Two of these hold up the front feet of a conveyor on a driverless cart, each standing between the cart's steel floor plate (3 mm thick, with a 12.2 mm hole at the post's place) and the underside of a 3 mm deck, 121 mm above the plate's top. An M8 screw comes down through the conveyor's rail, a spacer and the deck, and reaches 16 mm below the deck's underside. With a 50 kg tote at one end of the belt or the other, a post sees up to 300 N down or 140 N up; the cart is used indoors, and 400 posts are needed a year.

The post works as a strut and, when the tote sits at the far end, as a tie. It therefore has to be fixed to the floor plate as well as stand on it. I turn it from 18 mm bright bar in S235, which welds readily to the steel plate.

A 12 mm spigot drops into the plate's hole and places the post for welding. It is 2.5 mm long, so it stays 0.5 mm short of the plate's underside. The body is 121 mm long and meets the deck flat, so the M8 screw clamps deck and spacer on to solid metal.

The thread is 22 mm deep for a screw that enters 16. Eighteen millimetres of bar leaves 5 mm of wall round it. There the section is 204 mm², so 300 N is only 1.5 MPa: the thread and the weld set the diameter, not the load. Both ends have a 0.5 mm chamfer.

CAD program (build123d, mm):

```python
"""Deck post."""

from build123d import *

ON_Z = (Align.CENTER, Align.CENTER, Align.MIN)
UNDER_Z = (Align.CENTER, Align.CENTER, Align.MAX)
LEAD_IN = 0.5
DECK_Z = 200
DECK_T = 3
RIM_Z = DECK_Z - DECK_T
BASE_Z, BASE_T = 73, 3
FLOOR_Z = BASE_Z + BASE_T
POST_D, POST_SPIGOT, POST_THREAD = 18, 12, 22


def turned(points):
    """Half a section as (radius, height), to be revolved about z."""
    with BuildSketch(Plane.XZ) as section:
        with BuildLine():
            Polyline(*points, close=True)
        make_face()
    return section.sketch


def drilled(d, depth, z, way):
    """Half the section of a blind tapped hole that enters the face at z, with its tap drill's cone."""
    return turned([(0, z), (d / 2, z), (d / 2, z + way * depth), (0, z + way * (depth + 0.3 * d))])


def plain_post():
    with BuildPart() as post:
        Cylinder(POST_D / 2, RIM_Z - FLOOR_Z, align=ON_Z)
        Cylinder(POST_SPIGOT / 2, BASE_T - LEAD_IN, align=UNDER_Z)
        chamfer(post.edges().filter_by(GeomType.CIRCLE).sort_by(Axis.Z)[0], LEAD_IN)
    return post.part


with BuildPart() as post:
    add(plain_post())
    chamfer(post.edges().filter_by(GeomType.CIRCLE).sort_by(Axis.Z)[-1], LEAD_IN)
    revolve(drilled(8, POST_THREAD, RIM_Z - FLOOR_Z, -1), Axis.Z, mode=Mode.SUBTRACT)

result = post.part
```
